The arm that carries a drone camera is a milled aluminium channel, 19.2 mm wide and about 13 mm deep, with 1.3 mm sides and a 2.2 mm back in its upright; left open it twists far too easily, and this part has to close it for good over the cables inside. Seen from the side, with y to the rear and z up from one datum, its open face runs along z = 78 to a corner at y = 54.4, slopes down at 49° to a corner at y = 82, z = 46.2, and drops along y = 82, both corners rounded to 3.1 mm. A rebate 17.4 mm wide and 1.1 mm deep surrounds an opening 14 mm wide, ends at z = 25.3, and at the other end meets another cover that stops at y = 38. The upright's back is rebated by 1.1 mm up to z = 36 for a cover of its own, and is open, 13 mm wide, up to z = 34.3, where the cables leave. The drive twists the arm with up to 0.14 N m, outdoors, and 1,500 are made a year.

To stiffen the channel, the cover must carry shear along both edges, so it is one continuous strip bonded with structural epoxy. The closed upright encloses about 17.9 x 11.5 mm between wall middles. That gives a torsion constant near 3,900 mm⁴, against some 80 when open. It holds above z = 36; the cables' opening makes the box less stiff below, but over only 7 mm of its length.

The strip is 1 mm 5052-H32 sheet, laser-cut and bent by 49° and 41°. This alloy takes the 3.2 mm inside radii without cracking. A width of 17.2 mm leaves 0.1 mm a side in the rebate and laps each ledge by 1.6 mm. At 0.14 N m the bond sees 140 / (2 x 206) / 1.6 = 0.2 MPa. The remaining 0.1 mm of depth is the glue line, which brings the face flush.

One end stops at y = 38.2, 0.2 mm from the next cover, and the other at z = 25.4. Both have 2 mm corners: the lower end's suit the milled rebate, and the upper end's match the next cover's. A panel of 14 x 15 mm, 0.2 mm deep, is milled in the upright part.

CAD program (build123d, mm):

```python
"""Arm cover. Sheet that lines the three inner faces of the yaw arm. Bonded with structural epoxy, it closes the arm into a box that is stiff in torsion."""

from math import radians, tan
from build123d import *

BAR_W = 19.2
REBATE_W, REBATE_R, REBATE_DEPTH = 17.4, 2.1, 1.1
COVER_T, COVER_GAP = 1, 0.1  # a cover's bed of adhesive lifts it flush
COVER_W, COVER_R = REBATE_W - 2 * COVER_GAP, REBATE_R - COVER_GAP
SLIDE_COVER_L = 66
BEAM_FOOT = 78
ARM_FRONT = 82
ARM_SLOPE = 49
INNER_KNEE = 54.4
KNEE_R = 3.1
INNER_HIP = BEAM_FOOT - (ARM_FRONT - INNER_KNEE) * tan(radians(ARM_SLOPE))
ARM_COVER_FOOT, ARM_PANEL, ARM_PANEL_FOOT, ARM_PANEL_DEPTH = 25.4, (14, 15), 27.4, 0.2
BEAM_SLIDE_Y = 5  # middle of the beam's slide cover
SLIDE_COVER_START = BEAM_SLIDE_Y - SLIDE_COVER_L / 2
ARM_COVER_START = SLIDE_COVER_START + SLIDE_COVER_L + 2 * COVER_GAP
BEAM_FACE = Plane((0, 0, BEAM_FOOT), (0, 1, 0), (0, 0, -1))
UPRIGHT_FACE = Plane((0, ARM_FRONT, 0), (0, 0, 1), (0, -1, 0))


def corners(sketch, *points):
    """The sketch's corners that lie nearest to the points."""
    return [sketch.vertices().sort_by_distance((*p, 0))[0] for p in points]


def strip(start, end, width, r=0):
    """A rectangle along x, with round corners if r is given."""
    with BuildSketch() as sketch:
        with Locations(((start + end) / 2, 0)):
            Rectangle(end - start, width)
        if r:
            fillet(sketch.vertices(), r)
    return sketch.sketch


def under_arm_face(depth):
    """All that lies in front of the arm's inner faces, or so deep behind them; seen from the side."""
    knee = (INNER_KNEE + depth * tan(radians(ARM_SLOPE / 2)), BEAM_FOOT + depth)
    hip = (ARM_FRONT + depth, INNER_HIP + depth * tan(radians(45 - ARM_SLOPE / 2)))
    with BuildSketch() as sketch:
        Polygon((-100, knee[1]), (-100, -100), (hip[0], -100), hip, knee, align=None)
        fillet(corners(sketch, knee, hip), KNEE_R + depth)
    return sketch.sketch


def beyond(end, way):
    """What is cut off a cover's strip to end it with round corners; way is the side on which it goes."""
    return strip(*sorted((end - way * REBATE_R, end + way * 200)), BAR_W) - strip(*sorted((end, end - way * 10)), COVER_W, COVER_R)


def arm_panel():
    return strip(ARM_PANEL_FOOT, ARM_PANEL_FOOT + ARM_PANEL[1], ARM_PANEL[0], 1.6)


with BuildPart() as cover:
    extrude(Plane.YZ * (under_arm_face(REBATE_DEPTH) - under_arm_face(COVER_GAP)), COVER_W / 2, both=True)
    for face, end in ((BEAM_FACE, ARM_COVER_START), (UPRIGHT_FACE, ARM_COVER_FOOT)):
        extrude(face * beyond(end, -1), -2 * COVER_T, mode=Mode.SUBTRACT)
    extrude(UPRIGHT_FACE * arm_panel(), -COVER_GAP - ARM_PANEL_DEPTH, mode=Mode.SUBTRACT)

result = cover.part
```
